A bus duct outlet is closed by two leaves hinged to each other. You design the first, which turns on the housing.

Origin: the hinge axis, 5.5 above the panel, on the duct's centreline; y along the leaf.

- Fixed knuckles on the housing start at x ±20.5 and run outward to ±51.5. The pin is 4.8 in diameter.
- The second leaf's axis is parallel, at y 93. Its knuckles take the outer 8 mm at each side, from x ±43.5 to ±51.5, on a like pin.
- Shut, the leaves cover a window from y 11.5 to 138, at most 50.5 to each side of the centreline. A 1.5 liner, fixed to this leaf, lies on the panel.
- Open, at 180 degrees, it must end before the housing does, at y 97.5. A plug's fittings begin 61 from the centreline.

A spring presses on the hinge knuckle with about 170 N to brake it. Indoors; 2,000 a year.

I curl both hinges from the leaf itself, so no separate hinge has to be fixed on. It is one piece of galvanised sheet, 1.5 thick, cut by laser and curled at both ends.

Each curl turns 300 degrees round a bore of 5, which gives the 4.8 pin 0.2 of play. Its outside radius is 4, so the knuckle stands 1.5 above the panel, and the open leaf ends at y 97, inside the housing.

The leaf is 103 wide. That covers the window's widest point by 1 mm and stays clear of the plug's fittings. The first knuckle is 40 wide, between the fixed ones, and gives the brake spring a broad face. The second is 86 wide, between the other leaf's knuckles. All have 0.5 of side play. The flat lies tangent to both curls, on one side, so there is room for a folded leaf beneath it.

The part in FreeCAD (millimetres):

```python
"""Door."""

import math

import FreeCAD as App
import Part
from FreeCAD import Vector

SHEET = 1.5
KNUCKLE_BORE, CURL = 5, 300
KNUCKLE_R = KNUCKLE_BORE / 2 + SHEET
DOOR_W, DOOR_L = 103, 93
DOOR_KNUCKLE_W, FOLD_KNUCKLE_W, KNUCKLE_GAP = 40, 86, 0.5
KNUCKLE_ROOM = 2 * KNUCKLE_R + KNUCKLE_GAP


def knuckle_point(y, radius, angle):
    """A point around the knuckle at y, on the door's left side."""
    a = math.radians(angle)
    return Vector(-DOOR_W / 2, y + radius * math.cos(a), radius * math.sin(a))


def sheet_section():
    """The section of a folded sheet."""
    outer, inner = KNUCKLE_R, KNUCKLE_BORE / 2
    first = (90 + CURL, 90 + CURL / 2, 90)
    last = (90, 90 - CURL / 2, 90 - CURL)
    outer_first = [knuckle_point(0, outer, a) for a in first]
    outer_last = [knuckle_point(DOOR_L, outer, a) for a in last]
    inner_last = [knuckle_point(DOOR_L, inner, a) for a in reversed(last)]
    inner_first = [knuckle_point(0, inner, a) for a in reversed(first)]
    edges = [
        Part.Arc(*outer_first).toShape(),
        Part.LineSegment(outer_first[-1], outer_last[0]).toShape(),
        Part.Arc(*outer_last).toShape(),
        Part.LineSegment(outer_last[-1], inner_last[0]).toShape(),
        Part.Arc(*inner_last).toShape(),
        Part.LineSegment(inner_last[-1], inner_first[0]).toShape(),
        Part.Arc(*inner_first).toShape(),
        Part.LineSegment(inner_first[-1], outer_first[0]).toShape(),
    ]
    return Part.Face(Part.Wire(edges))


def beside_knuckle(y, width):
    """What is cut away on both sides of a middle knuckle."""
    room, knuckle = [
        Part.makeBox(w, KNUCKLE_ROOM, 2 * KNUCKLE_BORE, Vector(-w / 2, y - KNUCKLE_ROOM / 2, -KNUCKLE_BORE))
        for w in (DOOR_W, width)
    ]
    return room.cut(knuckle)


door = sheet_section().extrude(Vector(DOOR_W, 0, 0))
door = door.cut(beside_knuckle(0, DOOR_KNUCKLE_W))
door = door.cut(beside_knuckle(DOOR_L, FOLD_KNUCKLE_W))

result = door
Part.show(result)
```
